At each end of a linear module a block carries the belt pulley on two 40 × 68 × 9 mm bearings, their inner faces 28 mm either side of its middle, and takes the customer's motor bracket on either side (68 mm spigot, four M6 on an 86 mm circle). From the pulley's axis, the beam's end face is 50 mm away and the base 45.3 below; the beam offers M6 threads 32 mm either side of the middle and 38.3 down, and 5 mm dowels 33 mm either side and 6.8 down, a buffer with a 10 mm M6 stud sits 7.7 up, and a 50 mm belt enters with its back 32.7 above and below. Coupling jaws on the pulley reach 49.5 mm from the middle and must not stand out, snap-in covers need a groove 5 mm inside each bore, and M3 nuts enter a beam slot 16.2 up. The belt pulls with 2.8 kN, 4.2 at peak; 1,200 a year.

The bore runs straight through, so I extrude the block along it as a hollow 6061-T6 profile and saw it to 100 mm. That puts the faces 0.5 mm beyond the jaws. The two bearing seats are bored in one pass to 68 mm, which is also the spigot's fit.

The bore's lowest point is 11.3 mm above the base, so the M6 screws run lengthwise beneath it. Only 1.1 mm of metal remains between, the thinnest place in the block.

- **Belt windows:** 59 × 13 mm with round ends, 2.1 clear of the belt's edges at its back.
- **Grooves:** one for a circlip outside each bearing, one nearer the face for a cover.
- **Dowels:** one round hole and one slot, so that small errors in their spacing don't jam.
- **Notch:** 6 mm wide in the face toward the beam, in line with the M3 nuts' slot.

Both ends use the same block.

The model, in build123d:

```python
"""End block. The same at both ends: the beam lies toward -x, the pulley's axis is y."""

import math
from build123d import *

TAP_DRILL = {3: 2.5, 4: 3.3, 5: 4.2, 6: 5.0}
CLEARANCE = {3: 3.4, 4: 4.5, 5: 5.5, 6: 6.4}
COUNTERBORE = {3: 6.5, 4: 7.5, 5: 9.5, 6: 11}
CHIP_ROOM = 2.5  # a blind hole is drilled this much deeper than its thread
LEAD_IN = 0.5  # chamfer of bores, journals and spigots
DOWEL_D = 5
DOWEL_SLIP = DOWEL_D + 0.02
DOWEL_HOLE, DOWEL_LEAD, DOWEL_FLOAT = 7.5, 0.3, 1  # a slot is this much longer than wide
AXIS_Z = 45.3
SENSOR_SLOT_Z = 61.5
END_SCREW_Y, END_SCREW_Z = 32, 7
END_DOWEL_Y = 33
END_DOWEL_Z = 38.5
BLOCK_IN, BLOCK_OUT, BLOCK_W, BLOCK_H, BLOCK_CHAMFER = 50, 40, 100, 92, 5
BORE_D = 68  # H7: the bearings' seat and the motor's pilot
MOTOR_PCD, MOTOR_THREAD, MOTOR_LEAD = 86, 12, 0.8  # four M6 on each face, for the motor's flange
END_SINK = 7
WINDOW_W, WINDOW_H, WINDOW_Z, WINDOW_DEPTH = 59, 13, 27.7, 44  # the belt's way in and out: 2.1 clear of its edges, which the flanges stop after 0.9
NOTCH_W, NOTCH_DEPTH, NOTCH_Y = 6, 6, 35  # lets nuts into the sensor slot
BEARING_B = 9
BEARING_Y = 28
CIRCLIP_GROOVE_D = 71
GROOVE_W = 2.65
CIRCLIP_Y = BEARING_Y + BEARING_B  # the grooves leave each pulley 0.3 of end play
SNAP_GROOVE_D, SNAP_DEPTH = 69, 5  # takes a cover's barbs
SNAP_GROOVE_Y = BLOCK_W / 2 - SNAP_DEPTH - GROOVE_W
BUFFER_Z = 53
BUFFER_STUD = 10
BUFFER_THREAD = BUFFER_STUD + 1.5
DOWN = (Align.CENTER, Align.CENTER, Align.MAX)
X = Vector(1, 0, 0)
Y = Vector(0, 1, 0)


def facing(point, out):
    """A place whose z points out of the work."""
    return Plane(origin=point, z_dir=out).location


def mouths(points, out):
    return Locations(*[facing(p, out) for p in points])


def drilled(d, depth, lead=0):
    Cylinder(d / 2, depth, align=DOWN, mode=Mode.SUBTRACT)
    if lead:
        Cone(d / 2, d / 2 + lead, lead, align=DOWN, mode=Mode.SUBTRACT)


def pointed(d, depth):
    """A hole that ends in the point of a 140 degree drill."""
    drilled(d, depth)
    point = d / 2 * math.tan(math.radians(20))
    with Locations((0, 0, -depth)):
        Cone(0, d / 2, point, align=DOWN, mode=Mode.SUBTRACT)


def tapped(m, depth, lead=0):
    drilled(m, depth, lead)
    drilled(TAP_DRILL[m], depth + CHIP_ROOM)


def counterbored(m, sink, depth):
    drilled(COUNTERBORE[m], sink)
    drilled(CLEARANCE[m], depth)


def reamed(d, depth):
    drilled(d, depth, DOWEL_LEAD)
    pointed(round(d - 0.2, 1), depth + 1)


def dowel_slot(point, out, way):
    """Holds a dowel sideways, and leaves it free along way."""
    with Locations(Plane(origin=point, x_dir=way, z_dir=out).location):
        Box(DOWEL_FLOAT, DOWEL_SLIP, DOWEL_HOLE, align=DOWN, mode=Mode.SUBTRACT)
        with GridLocations(DOWEL_FLOAT, 0, 2, 1):
            drilled(DOWEL_SLIP, DOWEL_HOLE, DOWEL_LEAD)


def between(u0, u1, v0, v1, mode=Mode.ADD):
    """A rectangle by its sides."""
    with Locations(((u0 + u1) / 2, (v0 + v1) / 2)):
        Rectangle(abs(u1 - u0), abs(v1 - v0), mode=mode)


def end_block_section(stock=0):
    """The extrusion, across x and z; stock stays on the face toward the beam, and more in the bore."""
    with BuildSketch() as section:
        between(-BLOCK_IN - stock, BLOCK_OUT, -AXIS_Z, BLOCK_H - AXIS_Z)
        chamfer(section.vertices().group_by(Axis.X)[-1].sort_by(Axis.Y)[-1], BLOCK_CHAMFER)
        Circle(BORE_D / 2 - 2.5 * stock, mode=Mode.SUBTRACT)
    return section.sketch


side = BLOCK_W / 2
with BuildPart() as block:
    extrude(Plane.XZ * end_block_section(), amount=side, both=True)
    for s in (-1, 1):
        with mouths([(0, s * side, 0)], Y * s):
            drilled(BORE_D, side, LEAD_IN)
            with PolarLocations(MOTOR_PCD / 2, 4, 45):
                tapped(6, MOTOR_THREAD, MOTOR_LEAD)
        for d, y in ((CIRCLIP_GROOVE_D, CIRCLIP_Y), (SNAP_GROOVE_D, SNAP_GROOVE_Y)):
            with mouths([(0, s * (y + GROOVE_W), 0)], Y * s):
                drilled(d, GROOVE_W)
    with BuildSketch(Plane.YZ.offset(-BLOCK_IN)):
        with Locations((0, -WINDOW_Z), (0, WINDOW_Z)):
            SlotOverall(WINDOW_W, WINDOW_H)
    extrude(amount=WINDOW_DEPTH, mode=Mode.SUBTRACT)
    with BuildSketch(Plane.YZ.offset(-BLOCK_IN)):
        with Locations((-side, SENSOR_SLOT_Z - AXIS_Z)):
            SlotCenterToCenter(2 * (side - NOTCH_Y), NOTCH_W)
    extrude(amount=NOTCH_DEPTH, mode=Mode.SUBTRACT)
    with mouths([(BLOCK_OUT, s * END_SCREW_Y, END_SCREW_Z - AXIS_Z) for s in (-1, 1)], X):
        counterbored(6, END_SINK, BLOCK_IN + BLOCK_OUT)
    with mouths([(-BLOCK_IN, END_DOWEL_Y, END_DOWEL_Z - AXIS_Z)], -X):
        reamed(DOWEL_SLIP, DOWEL_HOLE)
    dowel_slot((-BLOCK_IN, -END_DOWEL_Y, END_DOWEL_Z - AXIS_Z), -X, Y)
    with mouths([(-BLOCK_IN, 0, BUFFER_Z - AXIS_Z)], -X):
        tapped(6, BUFFER_THREAD)

result = block.part
```
